When a gantry axis overruns, its carriage hits a polyurethane buffer in front of the pulley housing. The buffer needs something to stand on, because the housing is open there.

- Opening: 41 mm wide, with solid metal on both sides that can be recessed to suit.
- Housing screws: two M3, 52 mm apart, centred on the opening, driven from the carriage's side.
- Buffer: base 35 x 16 mm, long side across the opening, with two M3 threads 24 mm apart in its base.
- The pulley's rim turns 10.3 mm behind the housing's face. Apart from the buffer, nothing may stand out of that face.
- Impact: about 50 J, taken up in 16 mm of compression.
- 600 a year, indoors.

Treating the buffer as a linear spring, its peak force is 2 × 50 J / 0.016 m = 6.3 kN. The bar carries this across the 41 mm opening, with the load spread over the buffer's 35 mm.

That bends the middle with about 37 Nm. A section 18 mm wide and 8 mm thick has 192 mm³, so the stress is some 190 MPa. S355 holds that with reserve.

The outline is a plain slot shape, 70 mm long, laser-cut from 8 mm plate. Each end rests on 14.5 mm of housing, so the impact goes into solid metal and the M3 screws only hold the bar in place. Sunk flush, 8 mm also leaves room before the pulley's rim.

All four holes are countersunk. The outer pair opens toward the carriage and the inner pair toward the pulley, so no head stands out on either side. The buffer is screwed on first, from behind.

The model, in FreeCAD:

```python
"""Buffer bar."""

import FreeCAD as App
import Part
from FreeCAD import Vector

BAR_W = 18
BAR_T = 8
BAR_SCREWS = 52
BUFFER_SCREWS = 24
CLEARANCE = {3: 3.4, 4: 4.5, 5: 5.5, 6: 6.6}
COUNTERSINK = 6.8  # for M3 to ISO 10642


def countersunk(at, way, depth):
    """A countersunk screw hole that starts at a point and runs along way."""
    d = CLEARANCE[3]
    sink = (COUNTERSINK - d) / 2
    head = Part.makeCone(COUNTERSINK / 2, d / 2, sink, at, way)
    shank = Part.makeCylinder(d / 2, depth - sink, at + way * sink, way)
    return head.fuse(shank)


Z = Vector(0, 0, 1)

x = BAR_SCREWS / 2
r = BAR_W / 2
outline = Part.Wire([
    Part.LineSegment(Vector(-x, -r, 0), Vector(x, -r, 0)).toShape(),
    Part.Arc(Vector(x, -r, 0), Vector(x + r, 0, 0), Vector(x, r, 0)).toShape(),
    Part.LineSegment(Vector(x, r, 0), Vector(-x, r, 0)).toShape(),
    Part.Arc(Vector(-x, r, 0), Vector(-x - r, 0, 0), Vector(-x, -r, 0)).toShape(),
])
part = Part.Face(outline).extrude(Z * BAR_T)

for z, way, screws in ((BAR_T, -Z, BAR_SCREWS), (0, Z, BUFFER_SCREWS)):
    for side in (-1, 1):
        part = part.cut(countersunk(Vector(side * screws / 2, 0, z), way, BAR_T))

result = part.removeSplitter()
Part.show(result)
```
